- One sheet of the stator of a small brushless motor; eleven are bonded into a stack about 3.9 mm high.
- The stack slides on a tube 8.46 mm in diameter with a flat 3.98 mm from its axis. The flat must line the sheets up and carry the torque, 0.061 N m at peak.
- Around it turn fourteen magnets, whose inner faces are at 10.2 mm radius.
- Twelve teeth, each wound with 14 turns of 0.38 mm wire over 0.15 mm of insulation. The wire goes in through the slots' mouths.
- At 45,000 rpm the field alternates at 5,250 Hz, so iron loss matters.
- Four motors a craft: 66,000 sheets a year.

At 66,000 a year a progressive die is the obvious process. It punches a pilot hole, the slots in two rounds of six, then the bore with its flat, and last the blank. I choose M270-35A, a low-loss grade 0.35 mm thick. At 5,250 Hz a thinner sheet would lose less, so heating has to be tested.

The outside is 20 mm, which leaves an air gap of 0.2 mm. The bore is 8.5 mm with a flat at 4 mm, so the sheet slides over the tube with 0.02 mm to spare for the bond.

Teeth are 1.3 mm wide, nearly four times the sheet's thickness, so they punch cleanly. Each slot has about 9.5 mm² for 28 wires with 3.2 mm² of copper, which leaves room for insulation and the winding needle. The slot's mouth is 1.2 mm; 0.9 mm remains after coating, more than twice the wire.

The part in CadQuery (millimetres):

```python
"""Lamination."""

import math
import cadquery as cq

SLOTS = 12
SHEET_T = 0.35
STATOR_D, STATOR_BORE, YOKE_R, SHOE_R, TOOTH_W, SLOT_MOUTH = 20, 8.5, 5.4, 9.2, 1.3, 1.2
STATOR_FLAT = 4


def both_flanks(half):
    """A closed outline from its half on +y."""
    return [*half, *((x, -y) for x, y in reversed(half))]


def stator_slot(beyond=STATOR_D / 2 + 0.5):
    """The slot on +x, between two teeth, and its mouth."""
    half = math.radians(180 / SLOTS)
    flank = lambda x: x * math.tan(half) - TOOTH_W / 2 / math.cos(half)
    corners = both_flanks([
        (YOKE_R, flank(YOKE_R)),
        (SHOE_R - 0.2, flank(SHOE_R - 0.2)),
        (SHOE_R + 0.1, SLOT_MOUTH / 2),
        (beyond, SLOT_MOUTH / 2),
    ])
    return (
        cq.Workplane("XY")
        .polyline(corners)
        .close()
        .extrude(SHEET_T)
        .edges("|Z")
        .filter(lambda e: e.Center().x < SHOE_R)
        .fillet(0.3)
        .edges("|Z")
        .filter(lambda e: abs(e.Center().x - (SHOE_R + 0.1)) < 1e-3)
        .fillet(0.2)
    )


flat_half = math.sqrt((STATOR_BORE / 2) ** 2 - STATOR_FLAT**2)
bore = (
    cq.Workplane("XY")
    .moveTo(STATOR_FLAT, flat_half)
    .threePointArc((-STATOR_BORE / 2, 0), (STATOR_FLAT, -flat_half))
    .close()
    .extrude(SHEET_T)
)

sheet = cq.Workplane("XY").circle(STATOR_D / 2).extrude(SHEET_T).cut(bore)
slot = stator_slot()
for k in range(SLOTS):
    sheet = sheet.cut(slot.rotate((0, 0, 0), (0, 0, 1), k * 360 / SLOTS))

result = sheet
```
